Stub shaft for the undriven end of a tilting cradle on an engraving router. It passes on no drive torque, and the other end locates the cradle sideways.

Measure from the face that meets the bearings. On one side are two ball bearings, 15 bore and 11 wide, with an 8 mm spacer between them, in a block 30 thick. Their inner rings are 21.4 across, with rubber seals outside that. On the other side, after a gap of 5, comes a clamp 15 thick with a bore of 15. An M4 set screw presses on the shaft in the middle of the clamp.

The load across the shaft is about 80 N, and it swings through half a turn. The bearings are pushed on by hand, and the shaft must come out of the clamp again after years of use in coolant. 400 a year.

Bearings and clamp both ask for 15 mm, so the shaft is one diameter with a collar between. The collar is 5 long to fill the gap, and 19 across so that it touches the inner ring and stays off the seals.

The bearing side is 30 long, the full stack of 11 + 8 + 11; the clamp side is 15. The whole piece is 50 long.

Strength is no issue. At the clamp's face, 20 from the middle of the bearings, 80 x 20 / 331 = 5 MPa.

It is turned from C45 with both seats in one chucking, so the cradle's axis runs true to the bearings, and then blackened. Chamfers of 0.5 on both ends lead it into bearings and clamp.

A flat 8 long and 0.5 deep is milled in the middle of the clamp seat. The set screw marks only this flat, and its burr stays below the round surface, so the shaft still pulls out.

The part in build123d (millimetres):

```python
"""Idle shaft."""

from build123d import *

LEAD_IN = 0.5  # chamfer on bores and shaft ends
FLAT = 0.5
B6202 = (15, 35, 11, 0)
CRADLE_X = -7
PILLOW_T = 30
PILLOW_SPAN = 196
PILLOW_X = [CRADLE_X - PILLOW_SPAN / 2 - PILLOW_T, CRADLE_X + PILLOW_SPAN / 2]
COLLAR_D, COLLAR_L = 19, 5
CRADLE_DROP = 17
GRIP_T = 15
PINION_HUB = 6
PINION_FACE = 10.3
PULLEY_FLANGE = 1
PULLEY_FACE = 11.3
PULLEY_HUB = 7
PULLEY_BORE = 12
A_PINION_GAP = 4.5
B_PINION_GAP = 2


def turned(profile):
    """A solid of revolution about z from (radius, z) points."""
    with BuildPart() as piece:
        with BuildSketch(Plane.XZ):
            Polygon(*profile, align=None)
        revolve(axis=Axis.Z)
    return piece.part


PINION_MIDDLE = PINION_HUB + PULLEY_FLANGE + PINION_FACE / 2
SIDE_PLATE_X = PILLOW_X[1] + PILLOW_T
A_PULLEY_X = SIDE_PLATE_X + A_PINION_GAP + PINION_MIDDLE - PULLEY_FACE / 2
B_PULLEY_DROP = CRADLE_DROP + B_PINION_GAP + PINION_MIDDLE - PULLEY_FACE / 2
PULLEY_L = PULLEY_FACE + PULLEY_HUB


def clamp_end():
    """Profile of a cradle shaft from the end in its clamp to the collar's face, z = 0."""
    r, end = B6202[0] / 2, -COLLAR_L - GRIP_T
    return [(0, end), (r - LEAD_IN, end), (r, end + LEAD_IN), (r, -COLLAR_L), (COLLAR_D / 2, -COLLAR_L), (COLLAR_D / 2, 0), (r, 0)]


JOURNAL_R, TILT_SEAT = B6202[0] / 2, A_PULLEY_X - PILLOW_X[1]
IDLE_PROFILE = clamp_end() + [(JOURNAL_R, PILLOW_T - LEAD_IN), (JOURNAL_R - LEAD_IN, PILLOW_T), (0, PILLOW_T)]
FLAT_L = 8
CLAMP_FLAT = (JOURNAL_R, -COLLAR_L - GRIP_T / 2)  # the shaft's radius, the flat's middle
SHAFT_FLATS = {"idle": [CLAMP_FLAT], "tilt": [CLAMP_FLAT, (PULLEY_BORE / 2, TILT_SEAT + PULLEY_L - PULLEY_HUB / 2 - 1)], "chuck": [(PULLEY_BORE / 2, B_PULLEY_DROP + PULLEY_L - PULLEY_HUB / 2 - 1)]}
profile = IDLE_PROFILE
flats = SHAFT_FLATS["idle"]

blank = turned(profile)
with BuildPart() as piece:
    add(blank)
    with Locations(*[(r - FLAT, 0, z) for r, z in flats]):
        Box(2 * FLAT, COLLAR_D, FLAT_L, align=(Align.MIN, Align.CENTER, Align.CENTER), mode=Mode.SUBTRACT)  # for the set screws

result = piece.part
```
